Design the padded part of a hip belt for a back-support suit, for a waist about 304 mm wide and 211 mm deep, open in front for a buckle. Measured from the middle of the back, a cloth sleeve 40 mm high guides two load straps over the spine and is sewn down about 52 mm to each side. Above it, a mesh 176 mm wide laps onto the belt's upper edge by 8 mm. Hangers 20 mm wide, which carry only the thigh cuffs' weight, are sewn on 223 mm to each side with 30 mm laps. A 25 mm belt strap starts 70 mm to the right, and the buckle's tab sits 294 mm to the left. Binding tape 0.4 mm thick covers the cut edge all round and laps 8 mm over both faces. The belt is washed at 30 °C, and 3,000 are made a year.

The belt positions straps and holds up cuffs; it doesn't carry the main pull, so it can be soft. One strip of 5 mm laminate, face cloth on spacer knit, does this and is cut with a steel-rule die.

The height is 56 mm. The 40 mm sleeve sits flush with the lower edge, the mesh takes 8 mm at the upper one, and 8 mm stay free between the two seams. The length is 758 mm. That reaches well past the buckle's tab on the left and leaves the front open, so that the webbing can draw the belt tight before the padded ends meet.

The strip is straight, and seven folds on each side, square to its length, bend it by 159 degrees a side. The 25 mm webbing therefore lies along it without stretching. The ends have 25 mm radii, nearly half round, so that no corner digs into the belly when the wearer stoops.

CAD program (CadQuery, mm):

```python
"""Belt pad, as worn. The wearer faces -y and his left is +x. The origin lies between his hips; the middle of the back is at (0, 112, 164).
The flat pattern has its own origin there, with +x toward his right and +y up."""

import math
import cadquery as cq

PAD_T = 5  # face cloth laminated on the roll to an open 3D spacer knit, and cut as one
BELT_SEAT = (0, 112, 164)
BELT_PITCH = -12
BELT_L, BELT_H, BELT_END_R = 758, 56, 25
BELT_FOLDS = [  # the left half: distance from the middle of the back, angle, inner radius
    (80, 22, 50), (115, 20, 90), (156, 25, 75), (198, 18, 105), (240, 18, 100), (280, 32, 50), (322, 24, 30)]


def heading(degrees):
    """The way the belt runs in its section after turning that far toward the front."""
    return cq.Vector(math.cos(math.radians(degrees)), -math.sin(math.radians(degrees)))


def outward(degrees):
    """The way out from the wearer, square to the heading."""
    return cq.Vector(math.sin(math.radians(degrees)), math.cos(math.radians(degrees)))


# Each roll of the section: its centre, inner radius, and turn before and after
rolls = []
point, turn, reached = cq.Vector(0, 0), 0, 0
for along, angle, radius in BELT_FOLDS:
    width = radius * math.radians(angle)
    start = point + heading(turn) * (along - width / 2 - reached)
    centre = start - outward(turn) * radius
    rolls.append((centre, radius, turn, turn + angle))
    turn += angle
    point, reached = centre + outward(turn) * radius, along + width / 2
end = point + heading(turn) * (BELT_L / 2 - reached)

# The left half's section, along the inner face and back along the outer one
pitch = math.radians(BELT_PITCH)
seat = cq.Plane(origin=BELT_SEAT, xDir=(1, 0, 0), normal=(0, math.sin(pitch), math.cos(pitch)))
section = cq.Workplane(seat).moveTo(0, 0)
for centre, radius, before, after in rolls:
    first, middle, last = (centre + outward(a) * radius for a in (before, (before + after) / 2, after))
    section = section.lineTo(first.x, first.y).threePointArc((middle.x, middle.y), (last.x, last.y))
outer_end = end + outward(turn) * PAD_T
section = section.lineTo(end.x, end.y).lineTo(outer_end.x, outer_end.y)
for centre, radius, before, after in reversed(rolls):
    first, middle, last = (centre + outward(a) * (radius + PAD_T) for a in (after, (before + after) / 2, before))
    section = section.lineTo(first.x, first.y).threePointArc((middle.x, middle.y), (last.x, last.y))
half = section.lineTo(0, PAD_T).close().extrude(BELT_H / 2, both=True)

# Round the corners of the end, through the thickness
half = half.edges().filter(lambda e: e.Length() < PAD_T + 0.01 and e.Center().x > 1).fillet(BELT_END_R)

result = half.mirror("YZ", union=True)
```
